Background: a thruster's hub turns round a fixed journal in open sea water. This bush steadies the hub's pod end. There is no grease, and the water brings silt.
- Journal: hard-chromed, 95 mm, with 14 mm of full length under the bush.
- Seat in the hub: 102 mm bore, 14 mm deep, with a shoulder of 98 mm bore behind it.
- Radial load 260 N, up to 710 rpm both ways. Thrust is taken elsewhere.
- The hub is pushed on over the journal, the seat's open side first.
- Water from -2 to 30 °C, down to 3,000 m. It must never seize.
- 60 a year.

Phenolic laminate runs on hard chrome with water as its only lubricant. The load is light: 260 N over 95 × 14 mm is 0.2 MPa, at 3.5 m/s. At this number it is turned from tube, with the grooves milled afterwards.

The bore is 95.3 mm. Laminate swells in water, and cold and depth change the fit too. I allow 0.1 mm for all that, so 0.2 mm of play is left and the bush can't grip.

Six round-bottomed grooves, 1.5 mm deep, run from end to end. They bring water to the running face and carry silt out. Behind them 1.8 mm of the wall remains.

The outside is 101.94 mm, which leaves a thin, even film of epoxy in the seat. The bond holds it without a screw in so thin a wall. A 1 mm chamfer at one end of the bore helps it over the journal.

The model, in build123d:

```python
"""Slide ring. A water-lubricated bush; silt leaves by its grooves."""

from build123d import *

pilot_play = 0.06
edge = 0.5
lead_in = 1
journal_d = 95
slide_d, slide_l, slide_play = 102, 14, 0.3  # swell, cold and depth take up to 0.1 of the play
water_groove_d, water_groove_h, water_grooves = 5, 1.5, 6


def half_section(*corners):
    """Corners are (diameter, z). A third number chamfers that corner; a negative one rounds it."""
    with BuildSketch(Plane.XZ) as section:
        Polygon(*[(c[0] / 2, c[1]) for c in corners], align=None)
        for d, z, size in (c for c in corners if len(c) == 3):
            corner = section.vertices().sort_by_distance((d / 2, z, 0))[0]
            chamfer(corner, size) if size > 0 else fillet(corner, -size)
    return section.sketch


bore, outside = journal_d + slide_play, slide_d - pilot_play
with BuildPart() as ring:
    revolve(half_section((bore, 0, lead_in), (outside, 0), (outside, slide_l, edge), (bore, slide_l, edge)), Axis.Z)
    with PolarLocations(bore / 2 + water_groove_h - water_groove_d / 2, water_grooves):
        Hole(water_groove_d / 2)

result = ring.part
```
